Design the seat between a welded box beam and a linear guide rail on a router's table axis. We need 120 a year.

- Below: the top of a 200 x 300 steel box beam, wall 10, as rolled and welded. It is bowed, and too long for our mills.
- Above: a size 35 profile rail, 34 wide and 2,400 long, with M8 screws at 80 pitch, the first 40 from the end.
- Between rail and seat goes a cast resin bed 4.5 thick. It forms a reference shoulder 8 wide beside the rail and needs support across its full width.
- The screws reach 18 below the rail's underside.
- Each guide block presses with up to 6.6 kN and can lift with 2.3 kN.

Since the resin gives the true surface, this piece only has to be a solid, roughly straight base with good threads. Flat bar of S235, 50 x 15, sawn to 2,400 and welded to the beam does that with no milling.

The width follows from the bed: 34 of rail plus 8 on each side. The thickness follows from the screws. Of their 18 below the rail, 4.5 pass through resin and 13.5 are left for thread, so a 15 bar holds them fully. The beam's own 10 wall would give less thread and no way to pack out its bow.

There are 30 M8 holes at 80 pitch, drilled and tapped through after welding, so that weld shrinkage can't pull them off the rail's pitch.

The model, in OpenSCAD:

```openscad
// Y rail pad.

$fn = 96;
eps = 0.01;

RAIL_35_PITCH = 80;
RAIL_35_SCREW = 8;
PAD_BAR = [50, 15];
Y_RAIL = 2400;

function row(count, pitch, middle = 0) =
    [for (k = [0 : count - 1]) middle + pitch * (k - (count - 1) / 2)];

function rail_holes(pitch, length, middle = 0) =
    row(floor((length - 40) / pitch) + 1, pitch, middle);

length = Y_RAIL;
wide = PAD_BAR[0];
thick = PAD_BAR[1];

difference() {
    translate([-length / 2, -wide / 2, 0])
        cube([length, wide, thick]);

    for (x = rail_holes(RAIL_35_PITCH, length))
        translate([x, 0, -eps])
            cylinder(d = RAIL_35_SCREW, h = thick + 2 * eps);
}
```
